- Purpose: the landing foot of a 441 g flying craft that stands on four legs.
- Leg: its end face, height 0, is 9 mm across. In it is a 4.5 mm hole through a plate 1.5 mm thick. Above the plate is a hollow at least 7.5 mm wide and more than 10 mm high, which can't be reached once a motor is fitted over it.
- The lowest thing under the craft hangs at height +1 and needs at least 9 mm of free floor below it.
- Hard landing: a level drop of 0.2 m puts 0.22 J into each foot. The leg should see no more than 90 N.
- Hard indoor floors. Technicians replace worn feet by hand.
- 800 a year.

Taking 0.22 J without passing 90 N needs a stroke of at least 2 x 0.22/90 = 4.9 mm, and more in a foot that stiffens. That calls for a tall, soft foot, so I make it a solid cone 16 mm high, in EPDM of 30 Shore A. It also keeps 17 mm of floor clearance.

The cone is 9 mm across where it meets the leg and widens to 13 mm on the floor, with a 1.5 mm rounded edge. The narrow end at the leg gives first, and the foot stiffens as it is squashed. At mid height 90 N is 0.95 MPa. That squashes this rubber, with a shear modulus of about 0.35 MPa, by 45%, where it holds 0.16 mJ per mm³: 0.24 J in the cone's 1510 mm³.

A smaller foot misses the need. In a cone 10 mm high with a 5.5 mm tip, 90 N is 2.2 MPa at mid height. That squashes EPDM of 40 Shore A, with a shear modulus of about 0.5 MPa, by 55%, where it holds 0.4 mJ per mm³: only 0.17 J in 415 mm³. A hard landing of 0.22 J then puts about 120 N on the leg instead of 90 N, and a change of hardness alone doesn't cure it. Height alone won't do either: on a 5.5 mm tip a cone 16 mm high bends over sideways before it has taken its load. Press a first sample of the wide foot to 90 N to see that it stays upright.

Since nobody can reach into the leg, the foot snaps in from below. A 4.5 mm stem fills the hole, and a 5.8 mm barb catches 0.65 mm all round behind the plate. Its tapered nose, 3.9 mm at the end, starts it in the hole. The foot is compression moulded, with the mould parted along the axis so that the barb comes out freely.

The model, in OpenSCAD:

```openscad
// Foot; z = 0 is its tip on the floor, and the leg's end face is at z = FOOT_T.

$fn = 96;

LEAD_IN = 0.3;
LEG_TIP_D = 9;
LEG_END = 1.5;
// a solid cone of 30 Shore A, widest on the floor, cushions the landing
FOOT_T = 16;
FOOT_TIP_D = 13;
FOOT_EDGE = 1.5;
// the foot snaps into the end of its leg
STEM_D = 4.5;
BARB_D = 5.8;
BARB_H = 2.2;

r = LEG_TIP_D / 2;
tip = FOOT_TIP_D / 2;
stem = STEM_D / 2;
barb = BARB_D / 2;
neck = FOOT_T + LEG_END;

// The rounded edge on the floor runs from the flat tip into the cone's side.
taper = atan2(tip - r, FOOT_T);
edge_x = tip - FOOT_EDGE / tan((90 - taper) / 2);
edge_steps = 24;
edge = [
    for (i = [0 : edge_steps])
        let (a = -90 + (90 + taper) * i / edge_steps)
            [edge_x + FOOT_EDGE * cos(a), FOOT_EDGE + FOOT_EDGE * sin(a)]
];

module foot() {
    rotate_extrude()
        polygon(concat(
            [[0, 0]],
            edge,
            [
                [r, FOOT_T],
                [stem, FOOT_T],
                [stem, neck],
                [barb, neck],
                [barb, neck + LEAD_IN],
                [stem - LEAD_IN, neck + BARB_H],
                [0, neck + BARB_H]
            ]
        ));
}

foot();
```
